- Upright pivot for a hand-turned latch that keeps a drone's folding arm up.
- Datum: the deck's top face, z up.
- Above it, the aluminium latch has a 6 mm bore, 10.5 mm deep, and must turn with the pin.
- Below it come the 2.5 mm deck with an 8.5 mm hole, then a 7 mm aluminium roof with a reamed 8 mm hole, in which the pin turns 105 degrees.
- Under the roof a wave spring, 8.5 mm bore and 3.4 mm high when fitted, pulls the latch down with 30 to 42 N. It rests on a 0.9 mm retaining clip for a 7 mm groove.
- Leads pass below: nothing deeper than z -18.
- Side load in a 5 g landing: 450 N at z 3.5.
- Wet with crop spray. 1,200 a year.

A small round part with steps and a groove is a turning job. Stainless 303 cuts cleanly and, passivated, resists the damp.

The running part is 7.95 mm, a free fit in the reamed 8 mm hole. The upper 10 mm steps down to a knurled 6.025 mm seat, pressed into the latch's 6 mm bore until the shoulder meets it. The shoulder sets the height, so the press needs no gauge.

At the shoulder the side load bends the 6 mm seat: 450 x 3.5 / 21.2 mm3 = 74 MPa, which is modest for this steel.

The clip groove starts at 2.5 + 7 + 3.4 = 12.9 mm below the shoulder, so the clip sets the spring's height. It is 0.95 mm wide for the 0.9 mm clip. A 1.8 mm collar remains below it, and the pin ends at z -15.65, clear of the leads.

The model, in build123d:

```python
"""Latch pin."""

from build123d import *

PLATE_T = 2.5
BLOCK_ROOF = 7
LATCH_PIN_D, LATCH_SEAT_D, LATCH_PIN_IN = 8, 6, 10
WAVE_GAP = 3.4
CLIP_GROOVE_D, CLIP_T, PIN_COLLAR = 7, 0.9, 1.8  # DIN 6799 7
CLIP_DOWN = PLATE_T + BLOCK_ROOF + WAVE_GAP
PIN_PRESS_R, PIN_RUN_R = (LATCH_SEAT_D + 0.025) / 2, (LATCH_PIN_D - 0.05) / 2
PIN_GROOVE = (-CLIP_DOWN, -CLIP_DOWN - CLIP_T - 0.05)
PIN_END = PIN_GROOVE[1] - PIN_COLLAR

with BuildPart() as part:
    with BuildSketch(Plane.XZ):
        Polygon((0, PIN_END), (PIN_RUN_R - 0.3, PIN_END), (PIN_RUN_R, PIN_END + 0.3), (PIN_RUN_R, PIN_GROOVE[1]),
                (CLIP_GROOVE_D / 2, PIN_GROOVE[1]), (CLIP_GROOVE_D / 2, PIN_GROOVE[0]), (PIN_RUN_R, PIN_GROOVE[0]), (PIN_RUN_R, 0),
                (PIN_PRESS_R, 0), (PIN_PRESS_R, LATCH_PIN_IN - 1), (PIN_PRESS_R - 0.4, LATCH_PIN_IN), (0, LATCH_PIN_IN), align=None)
    revolve(axis=Axis.Z)

result = part.part
```
